The back shell of a ward robot's torso comes off for service, so it must be held from behind. We make 1,500 a year. Dimensions run from the upright seam with the front shell, the middle line and the floor.

- Frame: M4 nuts in flanges 25 behind the seam, 73 out, at 508, 570 and 632 up.
- Front shell: 6 mm bosses for 2.9 mm screws end 20 ahead of the seam, at 118 out, 701 up and 88.5 out, 476 up. The two mouldings may differ by almost half a millimetre over that distance.
- Two 40 mm loudspeakers, 18 deep, facing back: rims 75 behind, 26 out, 585 up, with screw ears 25 above and below.
- A 5 W computer without a fan sits inside and needs air.
- Two 25.4 mm leg tubes enter below, 60 out.
- A collar closes the top at 727, rising 5 degrees rearward.

Every screw has to be driven from behind, through a shell that stands well clear of the frame. So the ABS moulding, 2.5 mm thick and drawn rearward, grows deep wells inward to each joint. The six frame wells are 9 mm wide, to pass an M4 head, and end flat on the flanges. The four to the front shell reach 21 mm past the seam. Their holes are 3.6 mm and their nests 6.7, which gives 0.7 mm of play for the difference between mouldings.

The middle bulges into a backpack, because the speakers' rims already lie 75 mm back and need bosses behind them. A thin ring behind each speaker closes its rim against the skin, so the sound leaves through the five slots and not into the torso. The speakers' lower screw holes run on into the wall for depth.

For the computer, three slots open below the speakers and three above, so warm air rises through. All slots are 2.4 mm wide, too narrow for a finger.

One hole lies across the draw: the 1.6 mm pinhole in the left side, 65 behind the seam and 729 up. It has to be drilled after moulding.

The part in FreeCAD (millimetres):

```python
"""Torso rear."""

import math
import FreeCAD as App
import Part
from FreeCAD import Vector

X, Y, Z = Vector(1, 0, 0), Vector(0, 1, 0), Vector(0, 0, 1)
SIDES = (1, -1)  # left, right
VALLEY, RIDGE = -1, 1
WALL = 2.5
DRAFT = 1.5
RIB_DRAFT = 0.6
CORNER_R = WALL / 2
GROOVE_W, GROOVE_DEPTH = 0.8, 0.5
PAST = 1.0  # bodies start this far behind their parting
BOSS_D, PILOT_D, CLEAR_D = 6.0, 2.3, 3.2  # for 2.9 thread-forming screws
SPEAKER_PILOT = 8.8
WELL_D, WELL_WALL, WELL_FLOOR, NEST = 7.0, 1.6, 2.5, 1.2  # screw wells, in whose ends the bosses nest
BIG_WELL_D = 9.0
NEST_D = BOSS_D + 0.2
COARSE_CLEAR_D, COARSE_NEST_D = 3.6, BOSS_D + 0.7
M4_CLEAR = 4.5
SHEET = 1.52
LEG_X = 60
CHEST = [(466, 84, 78, 50), (490, 89, 95, 56), (535, 91, 102, 59), (546, 92, 103, 60), (556, 95, 104, 60), (600, 96, 114, 60), (650, 96, 99, 60), (700, 95, 82, 57), (716, 92, 72, 52), (730, 86, 63, 46)]
CHEST_FULL = 4.5
COLLAR = [(636, 66, 48, 46), (660, 72, 54, 59), (677, 76, 59, 68), (694, 80, 67, 80), (705, 83, 72, 94), (713, 84, 75, 109), (720, 85, 79, 121), (727, 85, 82, 124), (745, 85, 84, 125)]
COLLAR_FULL = 2.6
BACKPACK = [(464, 54, 0, 59), (519, 67, 0, 78), (560, 71, 0, 88), (615, 72, 0, 91), (660, 71, 0, 88), (695, 66, 0, 80), (714, 58, 0, 70)]
BACK_COVER = [(37, 497), (41, 520), (53, 552), (57, 600), (55, 664)]  # x, z of the line round the backpack's face
TORSO_Z0, TORSO_Z1, COLLAR_Z, COLLAR_TILT = 475, 722, 727, 5
PINHOLE_D = 1.6
LEDGE_PINHOLE = (65, 729)
WAIST_Z, WAIST_X = 552, 73  # a line on each flank, from there outward
SHOULDER_X, SHOULDER_Z, SHOULDER_RX, SHOULDER_R = 112, 671, 44, 53
HIP_X, HIP_Z, HIP_HALF, HIP_DEPTH, HIP_R, HIP_BOTTOM = 56, 494, (42.5, 44), 38, 62, 461
CROTCH_Z, CROTCH_HALF, CROTCH_DEPTH = 486, (11.5, 31), 50
TUBE_D = 25.4
UPRIGHT_HALF = 22
REAR_SCREW_X = 73
REAR_SCREW_Z = (508, 570, 632)
FRAME_REAR = UPRIGHT_HALF + 2 * SHEET
SHOULDER_SCREW, HIP_COVER_SCREW = (118, 701), (88.5, 476)
SPEAKER_X, SPEAKER_Y, SPEAKER_Z, SPEAKER_D, SPEAKER_EAR = 26, 75, 585, 40, 25


def tan(degrees):
    return math.tan(math.radians(degrees))


def peg(at, way, d, length, draft=0.0):
    """A round post or hole, d across where it starts, that widens along its way by the draft."""
    if not draft:
        return Part.makeCylinder(d / 2, length, at, way)
    return Part.makeCone(d / 2, d / 2 + length * tan(draft), length, at, way)


def depth_to(solid, at, way):
    """How far a ray from inside the solid runs before it meets the skin."""
    return Part.makeLine(at, at + way * 100).common(solid).Length


def flowing(rows):
    """A curve through the rows that never overshoots them, as a function of their first column."""
    stations = [row[0] for row in rows]
    rates = [[(b - a) / (q[0] - p[0]) for a, b in zip(p[1:], q[1:])] for p, q in zip(rows, rows[1:])]
    slopes = [rates[0], *([2 * a * b / (a + b) if a * b > 0 else 0 for a, b in zip(p, q)] for p, q in zip(rates, rates[1:])), rates[-1]]

    def at(station):
        k = sum(s <= station for s in stations[1:-1])
        h = stations[k + 1] - stations[k]
        t = min(max((station - stations[k]) / h, 0), 1)
        return [(1 + 2 * t) * (1 - t) ** 2 * a + t * (1 - t) ** 2 * h * p + t * t * (3 - 2 * t) * b + t * t * (t - 1) * h * q
                for a, b, p, q in zip(rows[k][1:], rows[k + 1][1:], slopes[k], slopes[k + 1])]

    return at


def spline(points, start, end):
    """A cubic through points that lie one unit of its parameter apart, with the given derivatives at its ends."""
    last = len(points) - 1
    slopes, factors = [start], [0.0]
    for k in range(1, last):
        factor = 1 / (4 - factors[-1])
        slopes.append(((points[k + 1] - points[k - 1]) * 3 - slopes[-1]) * factor)
        factors.append(factor)
    slopes.append(end)
    for k in range(last - 1, 0, -1):
        slopes[k] = slopes[k] - slopes[k + 1] * factors[k]
    poles = [points[0], points[0] + start / 3]
    for k in range(1, last):
        bend = (points[k + 1] - points[k]) * 3 - slopes[k] * 2 - slopes[k + 1]
        poles.append(points[k] - bend / 3)
    poles += [points[-1] - end / 3, points[-1]]
    curve = Part.BSplineCurve()
    curve.buildFromPolesMultsKnots(poles, [4] + [1] * (last - 1) + [4], [float(k) for k in range(last + 1)], False, 3)
    return curve.toShape()


def arch(half, depth, full, draft=DRAFT, spans=14):
    """Half a section, from +half over the crown to -half. full: 2 is an ellipse, 6 nearly square."""
    lean = depth * tan(draft)
    turns = [k * math.pi / 400 for k in range(401)]
    rises = [abs(math.sin(t)) ** (2 / full) if 0 < k < 400 else 0 for k, t in enumerate(turns)]
    fine = [Vector((half - lean * r) * math.copysign(abs(math.cos(t)) ** (2 / full), math.cos(t)), depth * r, 0) for t, r in zip(turns, rises)]
    run = [0.0]
    for a, b in zip(fine, fine[1:]):
        run.append(run[-1] + (b - a).Length)
    points = [fine[0]]
    for k in range(1, spans):
        s = run[-1] * k / spans
        i = sum(r <= s for r in run) - 1
        points.append(fine[i] + (fine[i + 1] - fine[i]) * ((s - run[i]) / (run[i + 1] - run[i])))
    points.append(fine[-1])
    start, end = (Vector(-lean, way * depth, 0).normalize() * (run[-1] / spans) for way in (1, -1))
    return spline(points, start, end)


def upright_half(rows, full, inset, step=9):
    """The rear half of a body whose rows are (z, half width, front depth, rear depth). With an inset: the room inside, open at both ends."""
    curve, behind = flowing(rows), PAST + inset / 2
    first, last = rows[0][0] - inset / 2, rows[-1][0] + inset / 2
    count, sections = round((rows[-1][0] - rows[0][0]) / step), []
    for k in range(count + 1):
        station = first + (last - first) * k / count
        near = [(curve(station + inset * j / 8), inset * math.sqrt(1 - (j / 8) ** 2)) for j in range(-8, 9)]
        half, depth = min(r[0] - e for r, e in near), min(r[2] - e for r, e in near)
        section = Part.Wire([arch(half, depth + behind, full), Part.makeLine(Vector(-half, 0, 0), Vector(half, 0, 0))])
        section.translate(Vector(0, -behind, station))
        sections.append(section)
    return Part.makeLoft(sections, True, False, False, 8)


def oval(at, a, b, full=2.0):
    """An upright oval round a point, a and b being its half sizes along x and z."""
    turns = [k * math.pi / 12 for k in range(24)]
    radii = [(abs(math.cos(t)) ** full + abs(math.sin(t)) ** full) ** (-1 / full) for t in turns]
    points = [at + Vector(a * r * math.cos(t), 0, -b * r * math.sin(t)) for t, r in zip(turns, radii)]
    curve = Part.BSplineCurve()
    curve.interpolate(Points=points, PeriodicFlag=True, Parameters=[float(k) for k in range(25)])
    return Part.Wire([curve.toShape()])


def pillow(at, half, depth, full, crown, inset, top=0.3):
    """A bulge to the rear: ovals that shrink to a small flat top. crown: 2 is a dome, 4 nearly a box."""
    behind, sections = PAST + inset / 2, []
    end = math.atan2((1 - top**crown) ** (1 / crown), top)
    for k in range(9):
        t = end * k / 8
        r = (math.cos(t) ** crown + math.sin(t) ** crown) ** (-1 / crown)
        rise = (depth - inset + behind) * r * math.sin(t) / (1 - top**crown) ** (1 / crown)
        a, b = ((size - inset - rise * tan(DRAFT)) * r * math.cos(t) for size in half)
        sections.append(oval(at + Y * (rise - behind), a, b, full))
    return Part.makeLoft(sections, True, False, False, 8)


def side_profile(points, half=200):
    """A profile of (y, z), drawn right across the robot."""
    corners = [Vector(-half, y, z) for y, z in points]
    return Part.Face(Part.makePolygon(corners + corners[:1])).extrude(X * (2 * half))


def hip_barrel(inset):
    """The round underside of the hips, which lies in a saddle on each leg."""
    return peg(Vector(-150, 0, HIP_BOTTOM + HIP_R), X, 2 * (HIP_R - inset), 300)


def backpack_form(inset):
    return upright_half(BACKPACK, 3.2, inset, 20).translated(Y * -0.4)


def torso_form(inset):
    """Chest, collar, shoulders and hips; the backpack behind."""
    low, high = (inset * math.hypot(1, rise / 140) for rise in (3.5, 9))
    outline = [(-20, TORSO_Z0 - 0.5 + low), (120, TORSO_Z0 + 3 + low), (120, TORSO_Z1 - 8 - high), (-20, TORSO_Z1 + 1 - high)]

    centre = Vector(SHOULDER_X, -PAST, SHOULDER_Z)
    rx, r = SHOULDER_RX - inset, SHOULDER_R - inset
    ellipse = Part.Ellipse(centre - Y * r, centre + X * rx, centre)
    half_ellipse = Part.ArcOfEllipse(ellipse, -math.pi / 2, math.pi / 2).toShape()
    profile = Part.Wire([half_ellipse, Part.makeLine(centre + X * rx, centre - X * rx)])
    shoulder = Part.Face(profile).revolve(centre, X, 360)

    hip = pillow(Vector(HIP_X, 0, HIP_Z), HIP_HALF, HIP_DEPTH, 4, 3.2, inset).common(hip_barrel(inset))
    hips = [one.translated(Y * -0.3) for one in (hip, hip.mirror(Vector(0, 0, 0), X))]

    torso = upright_half(CHEST, CHEST_FULL, inset, 8).fuse(backpack_form(inset))
    torso = torso.common(side_profile(outline))
    torso = torso.fuse(upright_half(COLLAR, COLLAR_FULL, inset, 4).translated(Y * -0.2))
    torso = torso.fuse([shoulder, shoulder.mirror(Vector(0, 0, 0), X)])
    torso = torso.fuse(hips)
    return torso.fuse(pillow(Vector(0, -0.6, CROTCH_Z), CROTCH_HALF, CROTCH_DEPTH, 2.5, 2.6, inset))


def hollowed(outer, room, inside):
    """An outer form less its room, ending at the seam. The bosses and ribs inside stop at the wall, and may stand past the seam."""
    air = room.fuse(Part.makeBox(400, 100, 400, Vector(-200, -100, 400)))
    filled = outer.fuse(Part.makeBox(380, 80, 380, Vector(-190, -80.3, 410)))
    return filled.cut(air.cut(inside))


def creases(solid, kind, where):
    """The valleys or the ridges in which two faces of a solid meet, as far as their middles lie there."""
    found = []
    for edge in solid.Edges:
        if edge.Degenerated or edge.Length <= 0.01:
            continue
        middle = edge.valueAt(edge.getParameterByLength(edge.Length / 2))
        faces = solid.ancestorsOfType(edge, Part.Face)
        if len(faces) != 2 or not where(middle):
            continue
        one, other = (face.normalAt(*face.Surface.parameter(middle)) for face in faces)
        if one.cross(other).Length <= 0.05:
            continue
        # square to the crease, a valley has material on both sides and a ridge has none
        beside = middle + (one - other).normalize() * 0.02
        if solid.isInside(beside, 1e-6, False) == (kind == VALLEY):
            found.append(edge)
    return found


def blended(form, kind, radius, where):
    """The form with those creases rounded."""
    solid = form.Solids[0]
    return solid.makeFillet(radius, creases(solid, kind, where))


def boss(at, way, d=BOSS_D, length=100):
    return peg(at, way, d, length, RIB_DRAFT)


def pilot(room, at, way, d=PILOT_D, least=0):
    """The cored hole of a boss, down to the wall, or into it as far as its least depth asks."""
    return peg(at - way, way, d + 0.1, min(max(depth_to(room, at, way) + 0.5, least + 1), 11 * d), -RIB_DRAFT)


def well(at, way, d=WELL_D, nest=NEST):
    """The tube of a screw well. at is the face that meets the boss, way the way in which the screw points."""
    return peg(at + way * nest, -way, d + 2 * WELL_WALL, 120, RIB_DRAFT)


def well_bore(at, way, d=WELL_D):
    return peg(at - way * WELL_FLOOR, -way, d, 160, RIB_DRAFT)


def well_holes(at, way, d=WELL_D, clear=CLEAR_D, nest=NEST, nest_d=NEST_D):
    holes = [well_bore(at, way, d), peg(at + way * 0.5, -way, clear, WELL_FLOOR + 1)]
    return holes + [peg(at, way, nest_d, nest + 1)] if nest else holes


def coarse_well_holes(at, way):
    return well_holes(at, way, clear=COARSE_CLEAR_D, nest_d=COARSE_NEST_D)


REAR_WELLS = [Vector(hand * REAR_SCREW_X, FRAME_REAR, z) for hand in SIDES for z in REAR_SCREW_Z]
SHELL_JOINTS = [Vector(hand * x, -20, z) for x, z in (SHOULDER_SCREW, HIP_COVER_SCREW) for hand in SIDES]
SPEAKER_POSTS = [Vector(hand * SPEAKER_X, SPEAKER_Y, SPEAKER_Z + end * SPEAKER_EAR) for hand in SIDES for end in SIDES]


def tube_notches():
    return [peg(Vector(hand * LEG_X, 0, HIP_BOTTOM - 6), Z, TUBE_D + 1, 16) for hand in SIDES]


def ledge_pinhole():
    return peg(Vector(70, *LEDGE_PINHOLE), X, PINHOLE_D, 120)


def waist_lines():
    floor = upright_half(CHEST, CHEST_FULL, GROOVE_DEPTH, 8)
    return [Part.makeBox(30, 240, GROOVE_W, Vector(x, -120, WAIST_Z - GROOVE_W / 2)).cut(floor) for x in (WAIST_X, -WAIST_X - 30)]


def back_cover(grow, radius=12):
    """The backpack's cover with rounded corners, grown all round."""
    corners = [Vector(x, 62, z) for x, z in BACK_COVER + [(-x, z) for x, z in reversed(BACK_COVER)]]
    arcs = []
    for before, corner, after in zip(corners[-1:] + corners[:-1], corners, corners[1:] + corners[:1]):
        one, other = Y.cross((corner - before).normalize()), Y.cross((after - corner).normalize())
        middle = (one + other).normalize()
        bend = radius if one.cross(other).dot(Y) < 0 else -radius
        centre = corner - middle * (bend / middle.dot(one))
        arcs.append([centre + way * (bend + grow) for way in (one, middle, other)])
    edges = []
    for arc, following in zip(arcs, arcs[1:] + arcs[:1]):
        edges += [Part.Arc(*arc).toShape(), Part.makeLine(arc[2], following[0])]
    return Part.Face(Part.Wire(edges)).extrude(Y * 35)


def back_cover_line():
    return back_cover(GROOVE_W / 2).cut([back_cover(-GROOVE_W / 2), backpack_form(GROOVE_DEPTH)])


def slot(x, z, length, height=2.4):
    """A slot with round ends, through the back."""
    at, r = Vector(x, SPEAKER_Y + 2, z), height / 2
    s = length / 2 - r
    edges = [
        Part.LineSegment(at + Vector(-s, 0, -r), at + Vector(s, 0, -r)),
        Part.Arc(at + Vector(s, 0, -r), at + Vector(s + r, 0, 0), at + Vector(s, 0, r)),
        Part.LineSegment(at + Vector(s, 0, r), at + Vector(-s, 0, r)),
        Part.Arc(at + Vector(-s, 0, r), at + Vector(-s - r, 0, 0), at + Vector(-s, 0, -r)),
    ]
    return Part.Face(Part.Wire([edge.toShape() for edge in edges])).extrude(Y * 20)


def torso_skin():
    """Shoulders, collar, hips, crotch and backpack run into the chest with a radius."""
    return blended(torso_form(0), VALLEY, CORNER_R, lambda at: at.y > 0)


def torso_room():
    """Rounded behind each edge of the skin."""
    return blended(torso_form(WALL), RIDGE, CORNER_R, lambda at: at.y > 0 and at.z < COLLAR_Z)


room = torso_room()
inside = [well(at, -Y, BIG_WELL_D, 0) for at in REAR_WELLS] + [well(at, -Y) for at in SHELL_JOINTS] + [boss(at, Y) for at in SPEAKER_POSTS]
for hand in SIDES:
    at = Vector(hand * SPEAKER_X, SPEAKER_Y, SPEAKER_Z)
    inside.append(boss(at, Y, SPEAKER_D, 30).cut(peg(at - Y, Y, SPEAKER_D - 2.8, 32, -RIB_DRAFT)))
holes = [hole for at in REAR_WELLS for hole in well_holes(at, -Y, BIG_WELL_D, M4_CLEAR, 0)] + [hole for at in SHELL_JOINTS for hole in coarse_well_holes(at, -Y)]

rear = hollowed(torso_skin(), room, inside)
over_rim = [(-100, COLLAR_Z - 100 * tan(COLLAR_TILT)), (200, COLLAR_Z + 200 * tan(COLLAR_TILT)), (200, 900), (-100, 900)]
rear = rear.cut(side_profile(over_rim))
rear = rear.cut(holes + [pilot(room, at, Y, least=SPEAKER_PILOT) for at in SPEAKER_POSTS] + tube_notches() + [ledge_pinhole()])
rear = rear.cut(back_cover_line())
rear = rear.cut(waist_lines())
# speaker grilles, and vents under and over them
slots = [slot(hand * SPEAKER_X, SPEAKER_Z + 6 * k, 30 - 2.5 * k * k) for k in range(-2, 3) for hand in SIDES]
slots += [slot(0, z + 6 * k, 50) for z in (532, 646) for k in range(3)]
rear = rear.cut(slots)

result = rear
Part.show(result)
```
